A panel sensor sits on a short round arm beside an upright post. One piece must join the two and let a fitter set the sensor's height, direction, reach and tilt.

- Post: carbon-fibre tube, 25 mm, vertical; it runs on above and below.
- Arm: solid aluminium, 20 mm, horizontal, its axis 27 mm from the post's.
- The arm carries about 0.2 kg, centred some 45 mm out.
- A cap on the post, about 30 mm across, begins 10.6 mm above the arm's axis.
- The post must not be crushed.
- Setting the arm must not loosen the post, nor the other way round.
- 100 a year.

Four settings on two round bars need two clamps at right angles, each with its own slit and screw, so that one can be loosened while the other holds. I mill both in one block of 6061.

The post's ring is 37 mm outside, a 6 mm wall, and 20 mm high, which keeps it just under the cap. Two lugs with an M6 screw close its 2 mm slit. With so little weight on the arm 5 N m is enough there, and it spares the carbon. The height spreads that grip along the tube.

The arm's eye is 28 mm outside and 22 long, with its own 2 mm slit and an M5 screw beyond the bore. Between the two bores 4.5 mm of metal remains. In both clamps one side has a clearance hole and the other the thread, so no nuts are needed.

CAD program (build123d, mm):

```python
"""Cross clamp."""

import math
from build123d import *

CLEAR = {4: 4.5, 5: 5.5, 6: 6.6, 8: 9, 10: 11}
WEST = (-1, 0, 0)
BACK = (0, 1, 0)
UP = (0, 0, 1)
DOWN = (0, 0, -1)
STUB_D = 25
ARM_X = -27
ARM_D = 20
CLAMP_H, CLAMP_RING, CLAMP_LUG, CLAMP_EYE, CLAMP_ARM, SLIT = 20, 37, (12, -29, -21), 28, (11, -52, -44), 2  # the screw at the carbon post takes 5 N m only


def outline(points, plane=Plane.XY):
    """A polygon; a third number rounds that corner."""
    with BuildSketch(plane) as sketch:
        Polygon(*[p[:2] for p in points], align=None)
        for p in points:
            if len(p) == 3:
                fillet(sketch.vertices().sort_by_distance((p[0], p[1], 0))[0], p[2])
    return sketch.sketch


def box_outline(u0, u1, v0, v1, r=0):
    return [(u, v, r) if r else (u, v) for u, v in ((u0, v0), (u1, v0), (u1, v1), (u0, v1))]


def along_y(points, y0, y1, mode=Mode.ADD):
    extrude(outline(points, Plane.XZ.offset(-min(y0, y1))), abs(y1 - y0), dir=BACK, mode=mode)


def along_z(points, z0, z1, mode=Mode.ADD):
    extrude(outline(points, Plane.XY.offset(min(z0, z1))), abs(z1 - z0), dir=UP, mode=mode)


def aim(point, way, x=None):
    """The place at a point whose z runs along a way."""
    return Plane(point, x_dir=x, z_dir=way).location


def holes(points, way, *steps, point=False, lead=0):
    """Holes into the piece along a way: steps of (diameter, depth); point leaves the drill's cone."""
    top, profile = 0, [(0, 0)]
    for d, depth in steps:
        profile += [(d / 2 + lead, 0), (d / 2, lead)] if lead and not top else [(d / 2, top)]
        profile.append((d / 2, depth))
        top = depth
    profile.append((0, top + point * steps[-1][0] / 2 / math.tan(math.radians(59))))
    drill = Solid.revolve(outline(profile, Plane.XZ).face(), 360, Axis.Z)
    with Locations(*[aim(p, way) for p in points]):
        add(drill, mode=Mode.SUBTRACT)


(lug, lug_end, lug_screw), (arm, arm_end, arm_screw), z = CLAMP_LUG, CLAMP_ARM, CLAMP_H / 2
with BuildPart() as clamp:
    with BuildSketch(Plane.XY.offset(-z)) as plan:
        Circle(CLAMP_RING / 2)
        add(outline(box_outline(-lug, lug, lug_end, 0)))
        add(outline([(0, -arm), (0, arm), (arm_end, arm, 8), (arm_end, -arm, 8)]))
        fillet([v for v in plan.vertices() if abs(math.hypot(v.X, v.Y) - CLAMP_RING / 2) < 0.01 and (v.X > 0 or v.Y > 0)], 5)
    extrude(amount=CLAMP_H)
    along_z([(-lug, -arm), (-lug - 9, -arm), (-lug - 9, -arm - 9), (-lug, -arm - 9)], -z, z)
    along_z([(-lug, -arm, 4.5), (-lug - 10, -arm), (-lug - 10, lug_end), (-lug, lug_end)], -z, z, Mode.SUBTRACT)
    with BuildSketch(Plane.XZ) as eye:
        with Locations((ARM_X, 0)):
            Circle(CLAMP_EYE / 2)
            Rectangle(CLAMP_EYE + 2, CLAMP_H)
        fillet([v for v in eye.vertices() if abs(v.X - ARM_X) < CLAMP_EYE / 2 and abs(v.Y) > z - 0.01], 4.5)
    extrude(amount=arm, both=True)
    holes([(0, 0, CLAMP_H)], DOWN, (STUB_D, 2 * CLAMP_H))
    holes([(ARM_X, -arm, 0)], BACK, (ARM_D, 2 * arm))
    along_z(box_outline(-SLIT / 2, SLIT / 2, lug_end, 0), -z, z, Mode.SUBTRACT)
    along_y(box_outline(arm_end, ARM_X, -SLIT / 2, SLIT / 2), -arm, arm, Mode.SUBTRACT)
    holes([(lug, lug_screw, 0)], WEST, (CLEAR[6], lug), (6, 2 * lug))
    holes([(arm_screw, 0, -z)], UP, (CLEAR[5], z), (5, CLAMP_H))

result = clamp.part
```
